- Job: take the M2.5 screw that holds an upright acrylic bracket on the deck of a wearable device.
- The bracket is 5 mm thick. A pocket runs through it from face to face, 9.2 mm long and 2.7 mm high, with fully round ends.
- The screw enters from below through a 2.7 mm wide slot, in the middle of the pocket's length and 2 mm from one face of the bracket. Its tip reaches 2.2 mm above the pocket's floor.
- The part must not turn while the screw is driven, and must not stand out of the bracket's face: a lever swings there, 0.5 mm off the face.
- Pull on the screw: up to 315 N.
- It slides in by hand from the side.
- 7,500 a year, indoor use.

A standard hexagon nut would bear on the pocket with corners, and acrylic cracks from corners. Round-edged flat bar, 9 x 2.5 mm, already has the pocket's shape with 0.2 mm of play, so the part is just a length sawn from it, drilled and tapped M2.5. The long section can't turn in the pocket by more than 3°, where its ends catch.

The length is 4 mm with the thread in the middle. That puts one end flush with the bracket's face, 2 mm from the screw, and leaves 0.75 mm of steel on each side of the thread. Turned by those 3°, though, one corner stands 4.5 x sin 3° = 0.24 mm out of the face. The lever would still clear it, but the part must lie flush: hold a flat against the face while the screw is driven.

The screw engages 2.2 mm, over four full turns, which mild steel bears easily at 315 N. On the floor, the flats beside the slot measure 1.9 x 4 mm each: 315 / 15.2 = 21 MPa on the acrylic, at the overload only. Tumbling takes off the saw burr, and blackening protects the steel.

CAD program (build123d, mm):

```python
"""Bracket nut."""

from build123d import *

FOOT_NUT_L = 9
FOOT_NUT_H = 2.5
FOOT_NUT_W = 4
FOOT_THREAD = 2.5
UP = (Align.CENTER, Align.CENTER, Align.MIN)


def drill(points, diameter, depth):
    with Locations(*points):
        Cylinder(diameter / 2, depth, align=UP, mode=Mode.SUBTRACT)


with BuildPart() as nut:
    with BuildSketch(Plane.YZ):
        with Locations((0, FOOT_NUT_H / 2)):
            SlotOverall(FOOT_NUT_L, FOOT_NUT_H)
    extrude(amount=FOOT_NUT_W / 2, both=True)
    drill([(0, 0)], FOOT_THREAD, FOOT_NUT_H)

result = nut.part
```
